Design the main housing of a 3/4 inch gas ball valve, 200,000 a year. Datum: ball centre, pipe along X, stem up Z.

- Pipe: G3/4 male, entering at -X, 10 mm of thread or more; stay within X -30. A spanner holds this end.
- Ball: 28 mm, bore 17.5.
- Seat: 22.9 mm ring, 2.2 thick, back at X -11.5.
- Cap: M32 × 1.25 spigot from X 8, running out from X 14.4; 35.4 mm flange seats at X 16.4.
- Stem: 24 mm long, inserted from inside. Shaft 8.94 mm, for a 9 mm bore, with O-rings up to Z 23.6; 12 mm collar, its washer ending at Z 16.3.
- Handle: skirts, radius 8.6 to 10.9, Z 22.1 to 26.2, fill quarters +X+Y and -X-Y, less 2 mm each end. Stop them there and 90° clockwise.

Loads: 60 bar test, 200 N m pipe bending, 3 N m on the stops.

The neck makes this a poor shape for bar, so it is hot forged in CW617N brass, nickel plated, then bored and threaded. The dies part through the pipe and stem axes. Corners of the octagon lie on that parting, so its flats release.

The 29 mm chamber clears the ball by 0.5 mm and lets the stem stand upright. Its wall is 1.9 mm: 46 MPa at 60 bar. Bending gives 200,000 / 1350 = 148 MPa, which can yield soft brass at the skin but doesn't break the section.

A cone leads the seat into its 23 mm pocket. At the other end a plain 32.2 mm mouth clears the run-out of the cap's thread. The neck's shoulder, at Z 16.3, holds the collar in, and a chamfered lead-in spares the O-rings. Two lugs, about 4 mm wide, stand at +Y and -Y, and each skirt meets one at either stop. They point along the forging's pull, with 3° of draft.

The part in FreeCAD (millimetres):

```python
"""Body."""

import FreeCAD as App
import Part
from FreeCAD import Vector
from math import cos, radians, sin, tan

PIPE_D = 26.441
PORT_L = 13.4  # a pipe end screws in down to the floor
RELIEF_D, RELIEF_W, RELIEF_CHAMFER = 26.7, 2, 0.8  # where the thread runs out
BORE_D = 17.5
MOUTH_CHAMFER = 0.4
FLATS_AF, FLATS, CORNER_R = 31, 8, 1
END_FACE_D, END_CHAMFER_ANGLE = 30.4, 32
BODY_END_X, FLATS_END_X, WAIST_X = -26.6, -14.2, -11.5
CHAMBER_X, STEP_X, BAND_X, JOINT_X = -9.1, 4, 5.4, 16.4
WAIST_ROOT_D, CHAMBER_D, BAND_D = 28.8, 32.8, 35.5
WAIST_R, SHOULDER_R, STEP_R = 1.8, 2.5, 2
NECK_D, NECK_TOP, NECK_BLEND = 15.8, 25.2, 2
LUG_W, LUG_H, LUG_Z = 4.2, 5.4, 22
LUG_R, LUG_EDGE_R, LUG_BLEND = 1, 0.7, 0.5
LUG_ROOT, LUG_TIP = 7, 11.4
FORGE_DRAFT = 3
ROOM_D, ROOM_CONE_X = 29, -7  # its cone leads the seat into its pocket
JOINT_D = 32
JOINT_CORE_D = 30.7
JOINT_THREAD_X, JOINT_CORE_X = 7.7, 5.8
RUNOUT_D, RUNOUT_X, RIM_CHAMFER = 32.2, 14.4, 0.2  # clears the run-out of the cap's thread
RECESS_D, RECESS_TOP = 12.4, 16.3  # shoulder for the stem's collar
RING_LEAD, LEAD_ANGLE = 0.4, 60
POCKET_D, POCKET_MOUTH_X, POCKET_X = 23, 9, 11.5  # the pocket's wall backs the port's floor, where a pipe end bears
NECK_BORE = 9
CORNERS_D = FLATS_AF / cos(radians(180 / FLATS))

ORIGIN = Vector(0, 0, 0)
X_AXIS, Z_AXIS = Vector(1, 0, 0), Vector(0, 0, 1)


def lean(length, angle):
    """How far a face that slants by angle moves over length."""
    return length * tan(radians(angle))


def rounded(corners):
    """A closed wire through corners, each a point and its fillet radius."""
    arcs = []
    for i, (point, radius) in enumerate(corners):
        back = (corners[i - 1][0] - point).normalize()
        ahead = (corners[(i + 1) % len(corners)][0] - point).normalize()
        half = back.getAngle(ahead) / 2
        reach = radius / tan(half)
        middle = point + (back + ahead).normalize() * (radius / sin(half) - radius)
        arcs.append((radius, point + back * reach, middle, point + ahead * reach))
    edges = []
    for i, (radius, start, middle, end) in enumerate(arcs):
        if radius > 0:
            edges.append(Part.Arc(start, middle, end).toShape())
        edges.append(Part.makeLine(end, arcs[(i + 1) % len(arcs)][1]))
    return Part.Wire(edges)


def turned(points, axis):
    """The solid that a closed outline sweeps around an axis through the origin."""
    return Part.Face(Part.makePolygon(points + points[:1])).revolve(ORIGIN, axis, 360)


def edges_within(shape, box):
    """The edges that lie wholly inside box."""
    return [edge for edge in shape.Edges if box.isInside(edge.BoundBox)]


def port(end_x):
    """The room from a pipe end to the seat pocket: mouth, G3/4 thread, relief and throat."""
    way, end = (1 if end_x > 0 else -1), abs(end_x)
    floor = end - PORT_L
    outline = [
        (0, 0), (0, POCKET_D / 2), (POCKET_X, POCKET_D / 2), (POCKET_X, BORE_D / 2),
        (floor, BORE_D / 2), (floor, RELIEF_D / 2 - RELIEF_CHAMFER), (floor + RELIEF_CHAMFER, RELIEF_D / 2),
        (floor + RELIEF_W, RELIEF_D / 2), (floor + RELIEF_W, PIPE_D / 2),
        (end - MOUTH_CHAMFER, PIPE_D / 2), (end, PIPE_D / 2 + MOUTH_CHAMFER), (end, 0),
    ]
    return turned([Vector(way * x, r, 0) for x, r in outline], X_AXIS)


def body_outside():
    """The body's forged shape, between its machined faces."""
    over = CORNERS_D / 2 + 0.1
    # Spanner end, waist, ball chamber and band
    outline = rounded([(Vector(x, 0, -r), radius) for x, r, radius in (
        (BODY_END_X, 0, 0), (BODY_END_X, END_FACE_D / 2, 0),
        (BODY_END_X + lean(over - END_FACE_D / 2, END_CHAMFER_ANGLE), over, 0), (FLATS_END_X, over, WAIST_R),
        (WAIST_X, WAIST_ROOT_D / 2, WAIST_R), (CHAMBER_X, CHAMBER_D / 2, SHOULDER_R),
        (STEP_X, CHAMBER_D / 2, STEP_R), (BAND_X, BAND_D / 2, STEP_R),
        (JOINT_X, BAND_D / 2, 0), (JOINT_X, 0, 0),
    )])
    body = Part.Face(outline).revolve(ORIGIN, X_AXIS, 360)

    # Neck, blended into the chamber
    body = body.fuse(Part.makeCylinder(NECK_D / 2, NECK_TOP))
    body = body.makeFillet(NECK_BLEND, edges_within(body, App.BoundBox(
        -NECK_D / 2 - 0.5, -NECK_D / 2 - 0.5, 0,
        NECK_D / 2 + 0.5, NECK_D / 2 + 0.5, NECK_TOP - 1,
    )))

    # Spanner flats
    flats_l = WAIST_X - BODY_END_X
    corners = []
    for i in range(FLATS):
        angle = radians(i * 360 / FLATS)
        corners.append((Vector(BODY_END_X, CORNERS_D / 2 * cos(angle), CORNERS_D / 2 * sin(angle)), CORNER_R))
    octagon = Part.Face(rounded(corners)).extrude(Vector(flats_l, 0, 0))
    body = body.cut(Part.makeCylinder(BAND_D, flats_l, Vector(BODY_END_X, 0, 0), X_AXIS).cut(octagon))

    # Stop lugs
    sections = []
    for y, inset in ((-LUG_ROOT, 0), (-LUG_TIP, lean(LUG_TIP - LUG_ROOT, FORGE_DRAFT))):
        w, h = LUG_W / 2 - inset, LUG_H / 2 - inset
        sections.append(rounded([
            (Vector(x, y, LUG_Z + z), LUG_R - inset) for x, z in ((-w, -h), (w, -h), (w, h), (-w, h))
        ]))
    lug = Part.makeLoft(sections, True, True)
    body = body.fuse([lug, lug.rotated(ORIGIN, Z_AXIS, 180)])
    body = body.makeFillet(LUG_BLEND, edges_within(body, App.BoundBox(
        -LUG_W / 2 - 0.5, -NECK_D / 2 - 0.5, LUG_Z - LUG_H / 2 - 0.5,
        LUG_W / 2 + 0.5, NECK_D / 2 + 0.5, LUG_Z + LUG_H / 2 + 0.5,
    )))
    tip_edges = []
    for face in body.Faces:
        if isinstance(face.Surface, Part.Plane) and abs(face.Surface.Axis.y) > 0.99999:
            tip_edges.extend(face.Edges)
    return body.makeFillet(LUG_EDGE_R, tip_edges)


body = body_outside().cut(port(BODY_END_X))

# Ball chamber and the thread for the cap
chamber = turned([Vector(x, r, 0) for x, r in (
    (-POCKET_MOUTH_X, 0), (-POCKET_MOUTH_X, POCKET_D / 2), (ROOM_CONE_X, ROOM_D / 2),
    (JOINT_CORE_X, ROOM_D / 2), (JOINT_CORE_X, JOINT_CORE_D / 2), (JOINT_THREAD_X, JOINT_CORE_D / 2),
    (JOINT_THREAD_X, JOINT_D / 2), (RUNOUT_X, JOINT_D / 2), (RUNOUT_X, RUNOUT_D / 2),
    (JOINT_X - RIM_CHAMFER, RUNOUT_D / 2), (JOINT_X, RUNOUT_D / 2 + RIM_CHAMFER), (JOINT_X, 0),
)], X_AXIS)
body = body.cut(chamber)

# Stem bore, with the collar's recess and a lead-in for the O-rings
stem_bore = turned([Vector(r, 0, z) for r, z in (
    (0, 0), (RECESS_D / 2, 0), (RECESS_D / 2, RECESS_TOP), (NECK_BORE / 2 + RING_LEAD, RECESS_TOP),
    (NECK_BORE / 2, RECESS_TOP + lean(RING_LEAD, LEAD_ANGLE)), (NECK_BORE / 2, NECK_TOP), (0, NECK_TOP),
)], Z_AXIS)
result = body.cut(stem_bore)
Part.show(result)
```
